- One plate at each end of a screw vacuum pump carries two of its four feet and ties the skid's side rails together.
- Datum: the line through the two foot bolts, and the skid's centre line. "Inward" means toward the pump's middle.
- Rails: level steel top flanges, 290 to 330 mm either side of the centre line.
- Feet: their soles lie 25 mm above the flanges. M16 bolts, 50 mm long, stand 174 mm either side and pass through 27 mm of foot and washer.
- Soles reach from 85 mm (103 mm at the second end named here) to 218 mm off the centre line. Along the skid they run from 38.5 mm outward to 69.5 mm inward at one end of the pump, and from 49 mm outward to 63 mm inward at the other.
- Worst load: 5 kN down on each foot, which may press at the sole's inner edge.
- Chemical plant floor, sometimes wet.
- 100 a year.

The plate is a beam between the rails, and the 25 mm under the soles fixes its thickness. At worst a foot presses 290 - 85 = 205 mm from the rail: 5 kN x 205 mm = 1,025 N·m. On 130 x 25² / 6 = 13,540 mm³ that is 76 MPa, well within S235.

Stock flat bar, 130 x 25 mm, needs only sawing, drilling and tapping. It is 660 mm long, so it covers the full 40 mm of each flange for the welds.

The bolt holes lie 8 mm off the plate's middle. With holes in the middle, the soles at one end would overhang by 4.5 mm. Turned half round, the same plate suits the other end of the pump.

The M16 holes are tapped right through, so nobody has to hold a nut under the pump. The bolts find 23 mm of thread. The sawn ends get a 0.5 mm chamfer for the hands, and the plate is painted with the welded skid.

The part in build123d (millimetres):

```python
"""Cross plate.

x = 0 is the plate's middle and +x points inward, so the line through the foot bolts is x = -8.
y = 0 is the skid's centre line, and the underside, on the rails, is z = 0.
"""

from build123d import *

UP = (0, 0, 1)
FAR = (0, 1, 0)
REAR = (1, 0, 0)
SIDES = (-1, 1)
CUT = Mode.SUBTRACT
EDGE = 0.5
SKID_W = 660
CROSS_W = 130
CROSS_T = 25
FOOT_BOLT_Y, FOOT_BOLT_OFF = 174, 8


def at(origin, way=UP, turn=0):
    """A place whose z points along way, turned about it."""
    across = FAR if abs(way[0]) > 0.5 else REAR
    return Plane(origin, x_dir=across, z_dir=way).location * Rot(0, 0, turn)


def rounds(places, way, d, length, mode=Mode.ADD):
    with Locations(*[at(place, way) for place in places]):
        Cylinder(d / 2, length, align=(Align.CENTER, Align.CENTER, Align.MIN), mode=mode)


def drill(places, way, d, depth):
    rounds(places, way, d, depth, CUT)


def block(xs, ys, zs, mode=Mode.ADD):
    with Locations(tuple(sum(span) / 2 for span in (xs, ys, zs))):
        Box(*(abs(b - a) for a, b in (xs, ys, zs)), mode=mode)


def faces_on(part, place, out):
    """The flat faces that look this way from the plane through a place."""
    plane = Plane(place, z_dir=out)
    return [face for face in part.faces().filter_by(plane) if face.normal_at().dot(Vector(out)) > 0 and plane.contains(face.center(), 1e-4)]


def break_rims(part, seats):
    """A chamfer round cut faces, each given by a point and the way out."""
    chamfer([edge for seat in seats for face in faces_on(part, *seat) for edge in face.outer_wire().edges()], EDGE)


CROSS_RIMS = [((0, side * SKID_W / 2, 0), (0, side, 0)) for side in SIDES]
FOOT_HOLES = [(-FOOT_BOLT_OFF, side * FOOT_BOLT_Y, 0) for side in SIDES]

with BuildPart() as plate:
    block((-CROSS_W / 2, CROSS_W / 2), (-SKID_W / 2, SKID_W / 2), (0, CROSS_T))
    break_rims(plate, CROSS_RIMS)
    drill(FOOT_HOLES, UP, 16, CROSS_T)  # tapped

result = plate.part
```
